On a lifting slide, a beam with a brush head sits behind the slide plate and to its right; this part connects the two. Datum: the slide plate's front face, at mid-height. The plate's right edge is 15 mm thick, with M6 threads at heights -12, 16 and 44 mm and 6 mm pins at 2 and 35 mm. The beam's front face is 103 mm behind the datum. It is held by M6 screws at -20, 4 and 28 mm and slides 6 mm up or down on 8 mm pins at -8 and 16 mm, all 7.5 mm out from the slide's edge. A bracket rests at height 62 mm, with M5 screws 78 and 94 mm back; an M6 earth screw sits 24 mm back. Beam and head weigh 120 N, centred up to 140 mm to the right, and the brush adds 40 N. 40 a year.

The distances fix most of the outline: 103 mm from the slide's face to the beam, and a top edge at 62 mm for the bracket. The lower edge is at -28 mm, 8 mm below the lowest beam screw, which makes the plate 90 mm high.

Its thickness follows from the rear edge, which holds threads and 8 mm pins. At 15 mm, a pin hole keeps 3.5 mm of steel on each side. The load is small beside that: 160 N at 140 mm twists the plate with 22 N m, about 4 MPa.

Three screws pass through the plate into the slide's edge, and two blind holes fit over its pins, so the beam returns to the same line after repairs. The pins for the beam are pressed into the rear edge. The plate is S355, laser cut, drilled, ground on its seats so that the beam stands square, and blackened.

The model, in FreeCAD:

```python
"""Side plate."""

import FreeCAD as App
import Part
from FreeCAD import Vector

UP = Vector(0, 0, 1)
LEFT = Vector(-1, 0, 0)
REAR = Vector(0, 1, 0)
PITCH = {3: 0.5, 4: 0.7, 5: 0.8, 6: 1, 8: 1.25, 10: 1.5, 12: 1.75, 16: 2}
CLEAR = {3: 3.4, 4: 4.5, 5: 5.5, 6: 6.6, 8: 9, 10: 11}
PLATE = 15
SMALL_DOWEL = 6
COLUMN_Y = 247
CARRIAGE_H = 40
DOWEL = (8, 16)
SLIDE_Z = 1133
SLIDE_Y = COLUMN_Y - CARRIAGE_H - PLATE
BEAM_Y = 295
SIDE_PLATE_Z, SIDE_SCREW_Z, SIDE_DOWEL_Z = (1105, 1195), (1121, 1149, 1177), (1135, 1168)
BEAM_SCREW_Z = (1113, 1137, 1161)
BEAM_DOWEL_Z = (1125, 1149)
HEIGHT_BRACKET_SCREWS = (270, 286)
SLIDE_EARTH_Y = 216


def turned(points):
    """Revolves the half section (radius, z) about Z."""
    corners = [Vector(r, 0, z) for r, z in points]
    profile = Part.Face(Part.makePolygon(corners + corners[:1]))
    return profile.revolve(Vector(0, 0, 0), Vector(0, 0, 1), 360)


def sink(shape, points, face, section):
    """Cuts a hole of the half section (radius, depth) at each point of a face that looks along face."""
    cutter = turned([(0, 0), *[(r, -depth) for r, depth in section]] + ([(0, -section[-1][1])] if section[-1][0] else []))
    rotation = App.Rotation(Vector(0, 0, 1), face)
    return shape.cut([cutter.transformed(App.Placement(Vector(*p), rotation).toMatrix()) for p in points])


def holes(shape, points, face, d, depth):
    return sink(shape, points, face, [(d / 2, 0), (d / 2, depth)])


def tapped(shape, points, face, d, depth):
    """Blind threads, with the tap drill three pitches deeper."""
    pitch = PITCH[d]
    core = round(d - pitch + 0.01, 1) / 2
    return sink(shape, points, face, [(d / 2, 0), (d / 2, depth), (core, depth), (core, depth + 3 * pitch), (0, depth + 3 * pitch + 0.6 * core)])


def dowel_holes(shape, points, face, d):
    """Blind, so that the pin is shut in between the two plates."""
    depth = DOWEL[1] / 2 + 0.8
    return sink(shape, points, face, [(d / 2 + 0.5, 0), (d / 2, 0.5), (d / 2, depth), (0, depth + 0.3 * d)])


length = BEAM_Y - SLIDE_Y
plate = Part.makeBox(PLATE, length, SIDE_PLATE_Z[1] - SIDE_PLATE_Z[0], Vector(0, 0, SIDE_PLATE_Z[0] - SLIDE_Z))
plate = holes(plate, [(0, PLATE / 2, z - SLIDE_Z) for z in SIDE_SCREW_Z], LEFT, CLEAR[6], PLATE)
plate = dowel_holes(plate, [(0, PLATE / 2, z - SLIDE_Z) for z in SIDE_DOWEL_Z], LEFT, SMALL_DOWEL + 0.02)
plate = tapped(plate, [(PLATE / 2, length, z - SLIDE_Z) for z in BEAM_SCREW_Z], REAR, 6, 18)
plate = dowel_holes(plate, [(PLATE / 2, length, z - SLIDE_Z) for z in BEAM_DOWEL_Z], REAR, DOWEL[0])
plate = tapped(plate, [(PLATE / 2, y - SLIDE_Y, SIDE_PLATE_Z[1] - SLIDE_Z) for y in HEIGHT_BRACKET_SCREWS], UP, 5, 12)
plate = tapped(plate, [(PLATE / 2, SLIDE_EARTH_Y - SLIDE_Y, SIDE_PLATE_Z[1] - SLIDE_Z)], UP, 6, 11)

result = plate
Part.show(result)
```
